- Moving part of an air regulator: carries two air stubs past two fixed ones and takes the output pressure on its nose.
- Datum: rear end of the sleeve, slider at zero; x forward, z up. Travel −2.25 to +4.25 mm in an 11.2 mm bore.
- Stubs: 2 mm steel tubes along z at x = 12.5 and 19.5, y = 1, tips at z = 1.7. Rubber tubes grip the lowest 2 mm and fold below. Hoses grip the stubs from z = 5.4 up. The fixed stubs, also 2 mm, stand at x = 10.5 and 23.5, y = −2.1, tips at z = 1.2.
- A fixed plug fills y below −3.6 as far as x = 37.75. Its stops are a face at x = 7 and a wall at x = 35.75, which reaches y = 2. From x = 28 to 37.75 the plug also fills z above 2, as far as y = 2.
- A 2.5 mm thick lever crosses at x = 50, 45° from z toward y, swinging 26° either way about a point 7 mm beyond the axis. It pushes a 2 × 10 mm pin with about 3 N.
- Nose: 6 mm, ending at x = 70, under a rolling membrane, whose barrel starts at x = 62 with a 9.5 mm bore. Air force up to 4.2 N.
- Friction must be small.
- 100 a year.

Low friction and firm seats for pressed steel point to acetal. I turn it to 10.8 mm, with the 6 mm piston in one piece, then mill one side away.

A cheek is left at y above 2.5, clear of the plug. From it a bridge reaches over to hold both stubs. Its underside is at z = 3.7, so each rubber tube butts on it after its 2 mm of grip. A lug at x = 29 to 31.5 meets the front stop, and the rear face meets the other.

The last 15 mm of the body stay round, as a guide. The lever passes through them in a 3 mm wide mortise, with 1.5 mm of wall behind and 2.1 ahead. The pin sits on the axis, so the push doesn't cock the slider. The piston's edge is rounded to 1 mm for the membrane.

The part in CadQuery (millimetres):

```python
"""Slider. Its bridge carries the two moving stubs past the fixed ones: forward, it unfolds the supply and folds the vent. Its lug meets the plug's wall, and its nose is the piston"""

import cadquery as cq

SLEEVE_D = 12
STROKE, HOLD = 6.5, 1  # hold, where both rubber tubes are folded shut, lies so far ahead of zero, in mid-stroke
VENT = HOLD - STROKE / 2
KINK_GRIP = 2
KINK_LEAD = 3
MOVING_Y = 1
MOVING_Z = 1.7
STUB_SEAT_D = 1.97
SUPPLY_LEG_X, LEG_PITCH = 10.5, 7
FILL_LEG_X = SUPPLY_LEG_X + KINK_LEAD - HOLD
EXHAUST_LEG_X = FILL_LEG_X + LEG_PITCH
PLUG_L = 7
LEAD_IN = 0.5
CHEEK_ROOM = 1.5
SLIDER_CHEEK_Y = MOVING_Y + CHEEK_ROOM
SLIDER_D, SLIDER_END, BULKHEAD, BRIDGE_END = 10.8, 57, 15, 1.7
SLIDER_X = PLUG_L - VENT
BRIDGE_Y, BRIDGE_Z = MOVING_Y - BRIDGE_END, MOVING_Z + KINK_GRIP  # tubes butt on the bridge from both sides
LUG_X = 29
LUG_L = 2.5
LUG_Z = -1
PIN_SEAT_D = 1.98
PULL_X = 50
LEVER_CLOCK = 45
LEVER_T = 2.5
LEVER_PLAY = 0.25
MORTISE_W, MORTISE = LEVER_T + 2 * LEVER_PLAY, (-5, 3.4)  # through the slider, from the pull pin
PISTON_D, CROWN_X, PISTON_NOSE = 6, 70, 1

LEVER_PLANE = cq.Workplane("XY", origin=(PULL_X, 0, 0)).transformed(rotate=(-LEVER_CLOCK, 0, 0))
PULL_PIN = cq.Workplane("XY", origin=(PULL_X, 0, 0)).transformed(rotate=(90 - LEVER_CLOCK, 0, 0))


def turned(outline):
    """A solid revolved about X, from (x, diameter) corners."""
    return cq.Workplane("XY").polyline([(x, d / 2) for x, d in outline]).close().revolve(360, (0, 0, 0), (1, 0, 0))


BRIDGE_X = (FILL_LEG_X - BRIDGE_END, EXHAUST_LEG_X + BRIDGE_END)

part = turned([(SLIDER_X, 0), (SLIDER_X, SLIDER_D), (SLIDER_END - LEAD_IN, SLIDER_D), (SLIDER_END, SLIDER_D - 2 * LEAD_IN), (SLIDER_END, PISTON_D),
               (CROWN_X, PISTON_D), (CROWN_X, 0)])
part = part.edges(">X").fillet(PISTON_NOSE)

below = (
    cq.Workplane("XY")
    .box(SLIDER_END, SLEEVE_D, SLEEVE_D, centered=(False, False, True))
    .translate((-BULKHEAD, BRIDGE_Y - SLEEVE_D, 0))
)

# all beside the cheek but the bridge and the lug
room = (
    cq.Workplane("XZ", origin=(0, SLIDER_CHEEK_Y, 0))
    .polyline([
        (0, -SLEEVE_D / 2),
        (LUG_X, -SLEEVE_D / 2),
        (LUG_X, LUG_Z),
        (LUG_X + LUG_L, LUG_Z),
        (LUG_X + LUG_L, -SLEEVE_D / 2),
        (SLIDER_END - BULKHEAD, -SLEEVE_D / 2),
        (SLIDER_END - BULKHEAD, SLEEVE_D / 2),
        (BRIDGE_X[1], SLEEVE_D / 2),
        (BRIDGE_X[1], BRIDGE_Z),
        (BRIDGE_X[0], BRIDGE_Z),
        (BRIDGE_X[0], SLEEVE_D / 2),
        (0, SLEEVE_D / 2),
    ])
    .close()
    .extrude(SLEEVE_D)
)

mortise = (
    LEVER_PLANE.moveTo(sum(MORTISE) / 2, 0)
    .slot2D(MORTISE[1] - MORTISE[0] + MORTISE_W, MORTISE_W)
    .extrude(SLIDER_D, both=True)
)

stub_seats = (
    cq.Workplane("XY")
    .pushPoints([(FILL_LEG_X, MOVING_Y), (EXHAUST_LEG_X, MOVING_Y)])
    .circle(STUB_SEAT_D / 2)
    .extrude(SLEEVE_D / 2, both=True)
)

pin_seat = PULL_PIN.circle(PIN_SEAT_D / 2).extrude(SLEEVE_D / 2, both=True)

result = part.cut(below).cut(room).cut(mortise).cut(stub_seats).cut(pin_seat)
```
